A laboratory flask needs an upright mouth that holds a stirrer guide or condenser by a taper alone. Measure from the small end of the taper, z up.

1. Mating cone: 20.0 mm at z = 0 and 24.0 mm at z = 40, seating vacuum-tight. Some cones carry drip tips that hang below z = 0.
2. Flask neck: a clear borosilicate 3.3 tube, 37 mm outside and 31 mm inside, cut square at z = -16. The joint to it is permanent.
3. Joint clip: hooks under a rim of 29 to 33 mm, over a neck of up to 30 mm.
4. An 18 mm tool must pass straight through.
5. Loads: 100 N sideways at z = 40, lasting; 46 N of vacuum pull on the cone.
6. Service from -80 to 250 °C, in solvents and hydrochloric acid.

Yearly need: 3000.

The neck below is borosilicate 3.3, so the socket is the same glass and can be flame-sealed to it. It starts as 37 × 3 mm tube, drawn down, tooled and beaded on a glass lathe. The seat is then ground to the 1:10 taper.

Below the seat the bore opens to 31 mm, so the grinding tool runs out and drip tips hang free. The plain shank at the bottom matches the neck wall for the seal, and the seat stays 16 mm from the flame.

The sideways load sets the waist: 25.5 mm outside with a 2.4 mm wall, 34 mm below the rim. There 100 × 34 / 926 = 3.7 MPa, against 7 MPa allowed for lasting tension. An R14 blend into the shoulder softens the local peak, which is still to be tested.

The rim bead is 30.6 mm across over a 27.3 mm neck, for the clip. A 0.8 mm rounding leads the cone in.

CAD program (OpenSCAD, mm):

```openscad
// Centre socket.

$fn = 96;

MOUTH_R = 12;
GROUND_L = 40;
TAPER = 1 / 20;  // on the radius
THROAT_R = MOUTH_R - TAPER * GROUND_L;
LEAD_IN = 0.8;
WAIST_Z = 2;  // above the throat
WAIST_WALL = 2.5;
WAIST_R = THROAT_R + TAPER * WAIST_Z + WAIST_WALL;
CENTRE_LIP_WALL = 1.9;
BEAD_PROUD = 1.4;
BEAD_H = 5;
BEAD_CREST = 3.4;  // below the rim
BEAD_TOP_R = 2;
BEAD_UNDER_R = 3;
BEAD_BLEND = 1.5;
WALL = 3;  // heavy wall, the same as in the flask neck below
NECK_R = 18.5;
CENTRE_SHANK = 16;  // from the throat down to the butt seal in the plain tube
CENTRE_SHOULDER = [[NECK_R, -7, 10], [WAIST_R, WAIST_Z, 14]];
CENTRE_RELIEF = [NECK_R - WALL, -10, 8];

function unit(v) = v / norm(v);

// The points of one corner c between its neighbours a and b, rounded to radius r.
function corner(a, c, b, r) =
    let (
        u = unit(a - c),
        v = unit(b - c),
        half = acos(u * v) / 2,
        centre = c + unit(u + v) * r / sin(half),
        start = c + u * r / tan(half) - centre,
        from = atan2(start[1], start[0]),
        turn = sign(cross(v, u)) * (180 - 2 * half),
        steps = ceil($fn * abs(turn) / 360)
    )
    [for (i = [0 : steps]) centre + r * [cos(from + turn * i / steps), sin(from + turn * i / steps)]];

// The outline through a closed run of [r, z] corners; a third number rounds that corner.
function section(corners) =
    let (n = len(corners), p = [for (c = corners) [c[0], c[1]]])
    [for (i = [0 : n - 1])
        each len(corners[i]) == 3
            ? corner(p[(i + n - 1) % n], p[i], p[(i + 1) % n], corners[i][2])
            : [p[i]]];

// The radius of the ground seat at z above the throat.
function seat(z) = THROAT_R + TAPER * z;

// From the tube's end up: shank, shoulder, waist, a cone round the seat, then the bead.
function socket_outside(shank, shoulder, lip_wall) =
    let (under = GROUND_L - BEAD_H, bead = MOUTH_R + lip_wall + BEAD_PROUD)
    [
        [shoulder[0][0], -shank],
        each shoulder,
        [seat(under) + lip_wall, under, BEAD_BLEND],
        [bead, GROUND_L - BEAD_CREST, BEAD_UNDER_R],
        [bead, GROUND_L, BEAD_TOP_R]
    ];

// From the mouth down: lead-in, ground seat, throat, then the relief in the shank.
function socket_bore(shank, relief) = [
    [MOUTH_R, GROUND_L, LEAD_IN],
    [THROAT_R, 0],
    relief,
    [relief[0], -shank]
];

module socket(shank, shoulder, relief, lip_wall) {
    rotate_extrude()
        polygon(section(concat(
            socket_outside(shank, shoulder, lip_wall),
            socket_bore(shank, relief)
        )));
}

socket(CENTRE_SHANK, CENTRE_SHOULDER, CENTRE_RELIEF, CENTRE_LIP_WALL);
```
